The handset of a power recliner plugs in here, on a loose lead that gets pulled, trodden on and shipped in a carton. Design the socket's body; we need 200,000 a year, for indoor use.

Inside is a bought five-pole DIN 41524 insert, 14.4 mm in diameter and 26 mm long, wired to a 4.5 mm cable. Its mating end stands 0.8 mm out of the body.

A separate plastic latch swings over the socket and closes behind the handset's plug. Its cheeks are 18.2 mm apart inside, and its web lies 8.5 mm below the centre. The axis of its two eyes, of 5.8 mm, is 21.8 mm behind the insert's mating end. It should stay at any angle it is set to. Shut, it has a nub on each cheek, 4 mm long and 17 mm ahead of the eyes. The nubs' crests are 8.2 mm from the centre line, with their lower edges 2.4 mm above it. From there their undersides slope down and outward, at 35 degrees to the cheeks, so that a firm pull opens the latch again. The socket must let them snap in.

The body has to bind insert and cable together and act as the latch's hinge. I mould it in soft PVC over the wired insert, which seals the joints and needs no screws.

It is 31 mm long, 17.8 mm wide and 16.6 mm thick. That fits inside the latch with 0.2 mm a side and leaves at least 1.1 mm of PVC over the insert's top and bottom. The sides are slightly bowed.

Two pivots of 6 mm stand out 2.4 mm. They are 0.2 mm larger than the latch's eyes, and because PVC gives, the latch turns stiffly and stays where it is put.

Ahead of them, each side has a recess 6 mm long and 0.8 mm deep, whose ledge is 1.4 mm above the middle. The nubs snap in over that ledge. Their crests lie 1 mm above it, but by the body's side their sloping undersides have fallen 0.9 mm, so only 0.1 mm is to spare at the ledge's edge.

At the rear, a ribbed cone 16 mm long tapers from 10.5 mm, so the cable bends gradually instead of at the body's edge.

The model, in build123d:

```python
"""Handset socket. x = 0 is the body's cable end, and the insert's mating end lies at x = -31.8; z points up, away from the latch's web."""

import math
from build123d import *

DRAFT = 1
FIT = 0.1  # a side, where a moulding locates another piece
CABLE_D = 4.5
LUG_H = 2.4
DIN, DIN_PIVOT, DIN_PIVOT_D, DIN_RELIEF, DIN_INSERT = (31, 17.8, 16.6), 10, 6, (16, 10.5), (14.4, 26, 0.8)  # DIN 41524
NUB_X = -17
NUB_L = 4
NUB_Z = 2.4
NUB_CATCH = 0.7


def tan(degrees):
    return math.tan(math.radians(degrees))


def both_sides(half):
    """An outline from its half on one side of the sketch's first axis."""
    return half + [(u, -v) for u, v in reversed(half) if v]


def drafted(part, height, angle=DRAFT, mode=Mode.ADD):
    """Extrudes the part's open sketch; its walls lean in by angle as they leave the sketch's plane."""
    plane = part.pending_face_planes[0]
    solids = []
    for prism in extrude(amount=height, mode=Mode.PRIVATE).solids():
        walls = [f for f in prism.faces() if abs(f.normal_at().dot(plane.z_dir)) < 0.5]
        solids.append(prism.draft(walls, plane, angle if height > 0 else -angle))
    add(solids, mode=mode)


def turned(profile):
    """A profile of (radius, z) revolved about z."""
    with BuildPart() as part:
        with BuildSketch(Plane.YZ):
            Polygon(*profile, align=None)
        revolve(axis=Axis.Z)
    return part.part


def strain_relief(length, root_d, ribs):
    """A ribbed cone along +x."""
    step, profile = length / ribs, [(0, 0)]
    for k in range(ribs):
        r = root_d / 2 - k * step * tan(3.5)
        profile += [(r - 0.8, k * step), (r - 0.8, (k + 0.3) * step), (r, (k + 0.38) * step), (r - 0.05, (k + 0.92) * step)]
    return Rot(0, 90, 0) * turned([*profile, (r - 0.5, length), (0, length)])


def along_x(d, x0, x1, y=0):
    return Solid.make_cylinder(d / 2, x1 - x0, Plane((x0, y, 0), x_dir=(0, 1, 0), z_dir=(1, 0, 0)))


def pivots(d, half_width):
    """A pin through a connector's two sides, along y."""
    r, end = d / 2, half_width + LUG_H
    return Rot(90, 0, 90) * turned(both_sides([(0, end), (r - 0.5, end - 0.05), (r, end - 0.5)]))


def din_insert(reach):
    """The room of the five-pin insert and its lead."""
    d, length, proud = DIN_INSERT
    with BuildPart() as insert:
        add(along_x(d, -DIN[0] - proud, length - DIN[0] - proud))
        add(along_x(CABLE_D, -DIN_PIVOT, reach))
    return insert.part


length, width, t = DIN
with BuildPart() as socket:
    with BuildSketch(Plane.YZ) as section:
        Rectangle(2 * width, t)
        for turn in (0, 180):
            with PolarLocations(16 - width / 2, 1, turn):
                Circle(16, mode=Mode.INTERSECT)
        fillet(section.vertices(), 2)
    extrude(amount=-length)
    split(bisect_by=Plane.XY)
    draft(socket.faces().filter_by(Axis.X), Plane.XY, DRAFT)
    fillet([e for e in socket.edges() if e.bounding_box().size.X < 1 and e.bounding_box().max.Z > 1], 0.8)
    mirror(about=Plane.XY)
    with BuildSketch(Plane.XY.offset(NUB_Z - 1)), Locations((NUB_X - DIN_PIVOT, 0)), GridLocations(0, width, 1, 2):  # ledges for the latch's nubs
        Rectangle(NUB_L + 2, 2 * (NUB_CATCH + FIT))
    drafted(socket, t / 2, -DRAFT, Mode.SUBTRACT)
    with Locations((-0.2, 0)):
        add(strain_relief(*DIN_RELIEF, 5))
    with Locations((-DIN_PIVOT, 0)):
        add(pivots(DIN_PIVOT_D, width / 2))
    add(din_insert(DIN_RELIEF[0]), mode=Mode.SUBTRACT)

result = socket.part
```
